- Joins a hollow boom to the column below it. It is welded under the boom's floor and bolted to the column's head.
- Datum: the cable hole's axis, with y along the boom, in mm.
- Boom: 480 wide, centred, running past this part at both ends. Its floor has a 200 cable hole at the datum, with a rubber edge.
- Column head: x ±280, y −585 to 380. Clearance holes for M16 at (±261; −480, −290, −100, 90, 280) and (±110; −555, 350). 12 mm dowels at (0; −555, 350).
- The screws come up from below and reach 20 into this part.
- Load: 16 kN down and 37 kN m toward −y.
- The joint must repeat when the boom is taken off for transport.
- One per machine, 60 a year.

Four of the screws lie under the closed boom, where no nut can be held, so this flange carries the threads: fourteen M16. The fitter then works from below only. The worst pull is modest. About the front edge some 28 kN m remain, or about 5 kN on a rear screw.

The outline follows the column's head, 560 by 965 mm with 10 mm corners, so it stands 40 mm proud of the boom on each side and brings the long screw rows outside its walls.

S355 plate 25 mm thick is laser-cut and welded on. Welding pulls it hollow, so after stress relief the whole underside is milled 3 mm deep. The 22 mm left suits a 20 mm screw end. Two reamed dowel holes bring the boom back to the same place. A 240 mm hole clears the rubber edge round the cables.

The model, in build123d:

```python
"""Boom flange."""

from collections import namedtuple
from build123d import *

Seat = namedtuple("Seat", "plane face cuts")  # a machined side: its plane, the window (x0, x1, y0, y1) that is faced, its holes
CENTRE = [(0, 0)]


def grid(xs, ys):
    return [(x, y) for x in xs for y in ys]


def pair(middle, span):
    return middle - span / 2, middle + span / 2


def row(count, pitch, middle=0):
    return [middle + pitch * (k - (count - 1) / 2) for k in range(count)]


def shifted(points, origins):
    return [(x + u, y + v) for u, v in origins for x, y in points]


def size(span):
    return span[1] - span[0]


PITCH = {3: 0.5, 4: 0.7, 5: 0.8, 6: 1, 8: 1.25, 10: 1.5, 12: 1.75, 16: 2, 20: 2.5, 24: 3}
DOWEL = (12, 30)
SEAT_DEPTH = 3
FLANGE_T = 25 - SEAT_DEPTH
FLANGE_X, FLANGE_Y = (-280, 280), (-585, 380)
FLANGE_ENDS = (-555, 350)
FLANGE_BOLTS, FLANGE_DOWELS = grid(pair(0, 522), row(5, 190, -100)) + grid(pair(0, 220), FLANGE_ENDS), grid([0], FLANGE_ENDS)
CABLE_WAY = 240
STOCK = 3
CLAMP_SINK = (17, 14)
XY = Plane.XY
CUT = Mode.SUBTRACT


def face_at(origin, normal, x):
    return Plane(origin, x_dir=x, z_dir=normal)


def rod(d, z0, z1, points=CENTRE, plane=XY, mode=Mode.ADD):
    with Locations(*[plane.location * Pos(x, y, (z0 + z1) / 2) for x, y in points]):
        Cylinder(d / 2, abs(z1 - z0), mode=mode)


def bore(d, z0, z1, points=CENTRE, plane=XY):
    rod(d, z0, z1, points, plane, CUT)


def slab(xs, ys, zs, r=0, plane=XY, mode=Mode.ADD, points=CENTRE, taper=0):
    """A block between two values on each axis of the plane, its upright edges rounded by r."""
    with BuildSketch(plane.offset(zs[0])) as outline:
        with Locations(*shifted(points, [(sum(xs) / 2, sum(ys) / 2)])):
            RectangleRounded(size(xs), size(ys), r) if r else Rectangle(size(xs), size(ys))
    extrude(outline.sketch, amount=size(zs), taper=taper, mode=mode)


def prism(corners, zs, r=0, plane=XY, mode=Mode.ADD):
    with BuildSketch(plane.offset(zs[0])) as outline:
        Polygon(*corners, align=None)
        if r:
            fillet(outline.vertices(), r)
    extrude(outline.sketch, amount=size(zs), dir=plane.z_dir, mode=mode)


def turned(profile, plane=XY, mode=Mode.ADD):
    """Revolves (radius, z) or (radius, z, fillet) corners about the plane's normal."""
    with BuildSketch(face_at(plane.origin, -plane.y_dir, plane.x_dir)) as half:
        Polygon(*[p[:2] for p in profile], align=None)
        for corner in (p for p in profile if len(p) > 2):
            fillet(half.vertices().sort_by_distance(corner[:2])[0], corner[2])
    revolve(half.sketch, Axis(plane.origin, plane.z_dir), mode=mode)


def pointed(d, depth):
    """The end of a profile that a twist drill leaves."""
    return [(d / 2, -depth), (0, -depth - 0.3 * d)]


def sink(profile, points, plane):
    with BuildPart() as hole:
        turned([(0, 0), *profile])
    with Locations(*[plane.location * Pos(x, y) for x, y in points]):
        add(hole.part, mode=CUT)


def tap_drill(d):
    return round(d - PITCH[d] + 0.01, 1)


def tapped(d, depth, points=CENTRE, plane=XY):
    """Blind threads below the plane, each with its tap drill's run-out and point."""
    sink([(d / 2, 0), (d / 2, -depth), (tap_drill(d) / 2, -depth), *pointed(tap_drill(d), depth + 2 * PITCH[d])], points, plane)


def plate(outline, t, *holes, r=0):
    """A flat piece on z = 0: a rectangle (xs, ys) or a list of corners, with (diameter, points) holes."""
    with BuildPart() as piece:
        slab(*outline, (0, t), r) if len(outline) == 2 else prism(outline, (0, t), r)
        for d, points in holes:
            bore(d, 0, t, points)
    return piece.part


def machine(seats):
    """Takes each seat's face, bores and holes out of the piece; a "fit" has a lead-in of 0.4, a "clamp" hole takes a fixture screw, "back" faces a collar from behind."""
    for seat in seats:
        if seat.face:
            slab(seat.face[:2], seat.face[2:], (0, 4 * STOCK), plane=seat.plane, mode=CUT)
        for cut in seat.cuts:
            top = seat.plane.offset(-cut.sunk)
            if cut.kind == "tap":
                tapped(cut.d, cut.depth, cut.points, top)
            elif cut.kind == "mark":
                sink([(cut.d / 2, 0), *pointed(cut.d, cut.depth)], cut.points, top)
            elif cut.kind == "clamp":
                sink([(CLAMP_SINK[0] / 2, 0), *pointed(*CLAMP_SINK)], cut.points, top)
                bore(cut.d, -cut.depth, 0, cut.points, top)
            elif cut.kind == "back":
                turned([(cut.d / 2, 0), (cut.d, 0), (cut.d, -cut.depth), (cut.d / 2, -cut.depth)], top, CUT)
            elif cut.kind == "window":
                slab(pair(0, cut.d[0]), pair(0, cut.d[1]), (-cut.depth, 0), cut.d[2], top, CUT, cut.points)
            elif cut.kind == "fit":
                r = cut.d / 2
                for x, y in cut.points:
                    turned([(0, 0), (r + 0.4, 0), (r, -0.4), (r, -cut.depth), (0, -cut.depth)], Plane(top.location * Pos(x, y)), CUT)
            else:
                bore(cut.d, -cut.depth, 0, cut.points, top)


def finished(blank, cores, seats):
    with BuildPart() as piece:
        add(blank)
        for core in cores:
            add(core, mode=CUT)
        machine(seats)
    return piece.part


def seated(blank, seats):
    return finished(blank, [], seats)


def strips(skin, xs, *bands):
    """Seats that run right through along the x of a plate's skin."""
    return [Seat(skin.offset(-SEAT_DEPTH), (*xs, *band), []) for band in bands]


def joint_flange(bolt_hole):
    """Drawn upside down: welded to the boom's floor on z = 0, then faced on top, which is the underside in use, and reamed for two dowels."""
    t = FLANGE_T + SEAT_DEPTH
    return plate((FLANGE_X, FLANGE_Y), t, (bolt_hole, FLANGE_BOLTS), (DOWEL[0], FLANGE_DOWELS), (CABLE_WAY, CENTRE), r=10), strips(XY.offset(t), FLANGE_X, FLANGE_Y)


result = seated(*joint_flange(16))
```
